When a small air cylinder is exhausted, its spring throws the piston back against the flat end wall of the bore. Please design the part that softens this landing and sets the rest position.

It lives in the piston. From the piston's rear face, a socket 2.5 mm across runs 1.6 mm deep, and its last 0.5 mm widens to a groove 3 mm across. The socket's mouth is chamfered to 2.8 mm. At rest the piston's rear face must stand 0.4 mm from the wall, and air must reach most of the 6 mm piston at once for the next stroke.

The moving parts weigh about 1.3 g and arrive at up to 500 mm/s. The rod may also carry a load of up to 0.7 kg, which comes back with it. Over the 5.1 mm of travel the spring's force falls from 4.4 N to 2.7 N, and it then holds them with 2.7 N. The part is pushed in by hand, without glue, and must stay in from -20 to 80 °C. 8,000 a year.

A moulded TPU plug does this in one piece. It is 2 mm long: 1.6 mm fills the socket and 0.4 mm stands out to meet the wall. At 2.55 mm across it covers only 2.55²/6² = 18% of the piston, so the air has the rest to push on.

A light squeeze of 0.05 mm in the socket would not hold it for certain once the plastic has set or shrunk in the cold. Its inner end therefore carries a bead, 2.9 mm across and 0.4 mm long, which snaps into the groove. A 0.2 mm chamfer brings the bead's end down to 2.5 mm, so it enters the socket's mouth easily.

A 1 mm hole runs right through. It lets trapped air out of the socket as the plug goes in. The ring that lands has 4.3 mm² of area, so the spring rests on it with 2.7/4.3 = 0.6 MPa.

The bare rod lands softly. It brings 0.16 mJ, and in TPU of about 30 MPa the 0.4 mm that stands out has a stiffness of 30 × 4.3/0.4 = 320 N/mm, so it gives by √(2 × 0.16/320) = 0.03 mm.

A load of 0.7 kg is too much for the plug by itself. The spring alone can bring it in with (4.4 + 2.7)/2 × 5.1 = 18 mJ, which would squash the plug by √(2 × 18/320) = 0.34 mm of its 0.4 mm at every landing. For such loads the machine's designer is therefore asked to fit a one-way throttle in the cylinder's M3 air port. It lets the air in freely and slows it on the way out, and is set with the load on, so that 0.7 kg lands at 50 mm/s or less: that is 0.9 mJ, and 0.08 mm, which the plug takes as it is. A load that must return faster needs its own damped stop on the machine.

The part in build123d (millimetres):

```python
"""Rear buffer. Origin: in the face that lands on the end wall, with the socket's end toward +Z."""

from build123d import *

SOCKET_D, SOCKET_DEPTH = 2.5, 1.6
PLUG_D, PLUG_HOLE_D, PLUG_LEAD_IN = SOCKET_D + 0.05, 1, 0.2
BEAD_D, BEAD_W = 2.9, 0.4
PLUG_PROUD = 0.4
PLUG_L = PLUG_PROUD + SOCKET_DEPTH
ON_BASE = (Align.CENTER, Align.CENTER, Align.MIN)

with BuildPart() as buffer:
    Cylinder(PLUG_D / 2, PLUG_L, align=ON_BASE)
    with Locations((0, 0, PLUG_L - BEAD_W)):
        Cylinder(BEAD_D / 2, BEAD_W, align=ON_BASE)
    chamfer(buffer.faces().sort_by(Axis.Z)[-1].edges(), PLUG_LEAD_IN)
    Hole(PLUG_HOLE_D / 2)

result = buffer.part
```
